A small detector board measures the match in a 300 W, 13.56 MHz network. It sits on an earthed partition, facing a coil that carries 12 A. Design the can that screens the board, and the cable grommet above it, from the coil.

Datum, mm: x towards the rear and y up from the board's centre; z out from the partition.

- Four earthed brass standoffs, M3, at x ±35, y ±23, with tops at z 32.6.
- Board: 80×56, top at z 7.6. A coax plug stands 22 above it.
- Grommet: (0, 36), 31 across. Screw head: (25, 59), 7.6 across.
- Feed wire: soldered at (−35, −8) before the can goes on. It leaves towards the front at y −8, rising to z 17.

Other parts leave x ±56, y −42 to 74, and z up to 41. The air is dry and moving. The volume is 300 a year.

Screening calls for metal on five sides, with the partition as the sixth. I laser-cut the can from 2 mm aluminium 5052-H32 and fold up four sides. The corners stay open, so nothing needs welding. A conversion coat lets it earth through the standoffs.

The can is 92 × 100 mm. It sits 16 mm above the board's centre, because the grommet and the screw head lie above the board. Its upper side passes the screw head with 1.2 mm to spare.

The lid rests on the standoffs and leaves 25 mm over the board for the 22 mm plug. The sides are 34 mm deep and end 0.6 mm from the partition. The four standoffs, not the rim, therefore set its seat.

The feed wire is already soldered when the can goes on. A notch 14 mm wide, open at the rim and 21.4 mm deep, slides over it. Its end lies 5 mm beyond the wire's centre.

The part in build123d (millimetres):

```python
"""Detector can. Screens the detector and the partition's grommet from the coil.

Built lid down. The origin is the centre of the lid's outer face, at (0, 16, 34.6) in the brief's datum.
x is the brief's; y points down and z towards the partition, both against the brief's.
"""

from build123d import *

LOW = (Align.CENTER, Align.CENTER, Align.MIN)
HIGH = (Align.CENTER, Align.CENTER, Align.MAX)
FLIP = Rot(180, 0, 0)
RIGHT = Rot(90, 90, 0)
FORE = Rot(90, 0, 0)
M3_CLEAR = 3.4
BOARD_T = 1.6
T = 2
BEND = 2
FLANGE = 20
FOLD = T + BEND  # the corners between flanges stay open by this much
PARTITION_X = 31
NOTCH_W = 14
DETECTOR_PITCH = (70, 46)
DETECTOR_LIFT = 8
DETECTOR_PLUGS = {"input": (33, -8), "output": (-35, -8), "signal": (0, 22)}
CAN_SIZE, CAN_DEPTH, CAN_SHIFT, CAN_LIFT, CAN_NOTCH = (92, 100), 34, 16, 25, 16


def grid(pitch, nx=2, ny=2):
    return [Pos((i - (nx - 1) / 2) * pitch[0], (j - (ny - 1) / 2) * pitch[1]) for i in range(nx) for j in range(ny)]


DETECTOR = Pos(PARTITION_X - T + DETECTOR_LIFT, 325, 56) * RIGHT
CAN = DETECTOR * Pos(0, CAN_SHIFT, BOARD_T + CAN_LIFT + T) * FLIP
DETECTOR_SEATS = [DETECTOR * p * Pos(0, 0, BOARD_T) for p in grid(DETECTOR_PITCH)]
CAN_SCREWS = [p * Pos(0, 0, CAN_LIFT + T) for p in DETECTOR_SEATS]


def pan(w, h, depth=FLANGE, t=T, r=BEND, **flanges):
    """A sheet of w x h outside with flanges bent up to +z. Each named side gives the flange's ends, in from the corners."""
    back = {side: t + r if side in flanges else 0 for side in ("east", "north", "west", "south")}
    with BuildPart() as sheet:
        with Locations(((back["west"] - back["east"]) / 2, (back["south"] - back["north"]) / 2)):
            Box(w - back["west"] - back["east"], h - back["south"] - back["north"], t, align=LOW)
        for side, (first, last) in flanges.items():
            turn = 90 * list(back).index(side)
            edge, length = (h / 2, w) if turn % 180 else (w / 2, h)
            with BuildSketch(Plane(Rot(0, 0, turn) * Pos(edge - t - r, first - length / 2, t + r) * FORE)):
                Circle(t + r)
                Circle(r, mode=Mode.SUBTRACT)
                Rectangle(depth, depth, align=(Align.MIN, Align.MAX), mode=Mode.INTERSECT)
                with Locations((r, 0)):
                    Rectangle(t, depth - t - r, align=Align.MIN)
            extrude(amount=first + last - length)
    return sheet.part


def own(place, spots):
    """Places in the case, as the piece that stands at place sees them."""
    return Locations(*[place.inverse() * spot for spot in spots])


def holes(place, spots, d):
    with own(place, spots):
        Hole(d / 2, depth=15)


full = (FOLD, FOLD)
with BuildPart() as can:
    add(pan(*CAN_SIZE, CAN_DEPTH, east=full, north=full, west=full, south=full))
    with own(CAN, [DETECTOR * Pos(-CAN_SIZE[0] / 2, DETECTOR_PLUGS["output"][1], CAN_NOTCH)]):  # for the feed wire
        Box(4 * T, NOTCH_W, CAN_DEPTH, align=HIGH, mode=Mode.SUBTRACT)
    holes(CAN, CAN_SCREWS, M3_CLEAR)

result = can.part
```
